- Houses a robot's sensor board on the outside of its turning column; must open for service
- Datum: centre of the board, on the column's mounting plane; x to the right, y up
- Column: three pads with M6 threads at (138, −63), (68, 30) and (12, −67); a cable hole at (98, −32), whose rubber grommet needs a 68 mm bore
- Straight opposite that hole, a 58 mm conduit leaves through the front
- Board: 110 x 120 mm, on six M3 standoffs 10 mm high at x ±50, y −55, 0 and 55
- Leads turn from the cable hole to the board 56 to 72 mm above the mounting plane; the thickest is 12 mm
- Three M12 x 1.5 service sockets, reached from below
- Room: a rib of the column runs from (230, −95) to (28, 135); stay left of it
- Below, the column's round plate has its top at y −90; 72 mm out from the mounting plane its edge is at x 5, and the plate lies to the right of that
- Hosed down, IP65; shaken by the robot
- 800 a year

The box has to seal, take threads in its floor and follow a slanting rib. A sand casting in A356 does all three, and at 800 a year its pattern pays. It is cast open side up with 1.5° of draft, so the inside needs no core.

The outline has five corners, and its long slanted side runs beside the rib with about 10 mm to spare. Walls are 6 mm. The floor is 13 mm, and 12 mm under the standoffs, enough for M3 threads 7 mm deep that don't break through to the wet side. The depth of 97 mm leaves 19 mm over the highest lead.

Four corner bosses take M5 lid screws. The rim is milled, with a groove 3 mm wide and 2 mm deep for a seal cord that runs inside the screws, so no lid screw leads into the box. The service sockets are tapped in the lower wall, square to its draft, where water drips off. Spot faces level the six standoffs.

Three M6 screws hold the box from inside, and their 6.6 mm holes run through the floor to the wet side. Left bare, they would let water in behind the screws and the box would miss IP65. So the drawing calls for a closed 2 mm bead of liquid sealant on each pad, round the screw, laid afresh each time the box is screwed on.

The model, in CadQuery:

```python
"""Converter box."""

import math
import cadquery as cq

PITCH = {3: 0.5, 5: 0.8, 6: 1}
CLEARANCE = {6: 6.6}
HEAD = {6: 10}  # ISO 4762
DRAFT = 1.5
DRILL_POINT = 140

BOX_WALL, BOX_FLOOR, BOX_BOSS, LID, LID_CORD, LID_GROOVE = 6, 12, 17, 3, 3, 2
RDC_DEPTH = 97
RDC_OUTLINE = [(-88, -82), (168, -82), (168, -40), (40, 95), (-66, 95)]
RDC_CORNER = 12
RDC_WAY = (98, -32)
RDC_WAY_D = 68
RDC_BOLTS = [(138, -63), (68, 30), (12, -67)]  # a closed 2 mm bead of liquid sealant on each pad, round the screw, keeps water out
RDC_LID_BOLTS = [(-75, -71), (157, -71), (35, 84), (-56, 84)]
RDC_LID_BOLT_LENGTH = 12
RDC_SOCKETS = [(x, 0) for x in (-56, -34, -12)]
BOARD_BOLTS = [(x, y) for x in (-50, 50) for y in (-55, 0, 55)]


def outline(points, radius):
    """A closed outline through (x, y) with rounded corners."""
    wire = cq.Wire.makePolygon([cq.Vector(x, y, 0) for x, y in points], close=True)
    return wire.fillet2D(radius, wire.Vertices())


def lid_line(rim, spots):
    """The mouth of a cast box, which runs inside the bosses of its lid screws."""
    bosses = [
        cq.Face.makeFromWires(cq.Wire.makeCircle(BOX_BOSS / 2, cq.Vector(x, y, 0), cq.Vector(0, 0, 1)))
        for x, y in spots
    ]
    room = cq.Face.makeFromWires(rim.offset2D(-BOX_WALL)[0]).cut(*bosses).clean().Faces()[0]
    corners = [
        v for v in room.Vertices()
        if any(abs(math.dist(spot, (v.X, v.Y)) - BOX_BOSS / 2) < 0.01 for spot in spots)
    ]
    return room.fillet2D(4, corners).outerWire()


def tapped(d, depth):
    """A blind tapped hole that goes down from the origin, with its drill's run-out and point."""
    r = (d - PITCH[d]) / 2
    drilled = depth + 2 * PITCH[d]
    point = r / math.tan(math.radians(DRILL_POINT / 2))
    return (
        cq.Workplane("XZ")
        .polyline([(0, 0), (d / 2, 0), (d / 2, -depth), (r, -depth), (r, -drilled), (0, -drilled - point)])
        .close()
        .revolve(360, (0, 0, 0), (0, 1, 0))
        .val()
    )


def level(z, x=0, y=0):
    return cq.Workplane("XY", origin=(x, y, z))


# An open box with a groove for its lid's seal and a boss for each screw; the outline is that of its rim.
rim = outline(RDC_OUTLINE, RDC_CORNER)
mouth = lid_line(rim, RDC_LID_BOLTS)

body = (
    level(RDC_DEPTH)
    .add(rim.moved(cq.Location(cq.Vector(0, 0, RDC_DEPTH))))
    .toPending()
    .extrude(-RDC_DEPTH, taper=DRAFT)
)
room = (
    level(RDC_DEPTH + 4)
    .add(mouth.moved(cq.Location(cq.Vector(0, 0, RDC_DEPTH + 4))))
    .toPending()
    .extrude(-(RDC_DEPTH + 3 - BOX_FLOOR), taper=DRAFT)
)
outer, inner = (mouth.offset2D((BOX_WALL + side * LID_CORD) / 2)[0] for side in (1, -1))
groove = (
    cq.Workplane("XY")
    .add([outer, inner])
    .toPending()
    .extrude(LID_GROOVE)
    .translate((0, 0, RDC_DEPTH - LID_GROOVE))
)
body = body.cut(room).cut(groove)

# cable way and spot faces
body = (
    body.copyWorkplane(level(0, *RDC_WAY))
    .circle(RDC_WAY_D / 2)
    .cutBlind(BOX_FLOOR + 2)
    .copyWorkplane(level(BOX_FLOOR + 2))
    .pushPoints(BOARD_BOLTS)
    .circle(4)
    .cutBlind(-2)
)

# screw holes
lid_hole = tapped(5, math.ceil(RDC_LID_BOLT_LENGTH - LID + 1.6 * PITCH[5]))
board_hole = tapped(3, 7)
body = (
    body.copyWorkplane(level(BOX_FLOOR + 2))
    .pushPoints(RDC_BOLTS)
    .cboreHole(CLEARANCE[6], HEAD[6] + 2, 2)
    .copyWorkplane(level(RDC_DEPTH))
    .pushPoints(RDC_LID_BOLTS)
    .cutEach(lambda loc: lid_hole.moved(loc), True)
    .copyWorkplane(level(BOX_FLOOR))
    .pushPoints(BOARD_BOLTS)
    .cutEach(lambda loc: board_hole.moved(loc), True)
)

# sockets, square to the drafted wall
sockets = (
    level(RDC_DEPTH, 0, RDC_OUTLINE[0][1])
    .transformed(rotate=(90 + DRAFT, 0, 0))
    .transformed(offset=(0, -25, 0))
    .pushPoints(RDC_SOCKETS)
    .circle(12 / 2)
    .extrude(-9)
)

result = body.cut(sockets)
```
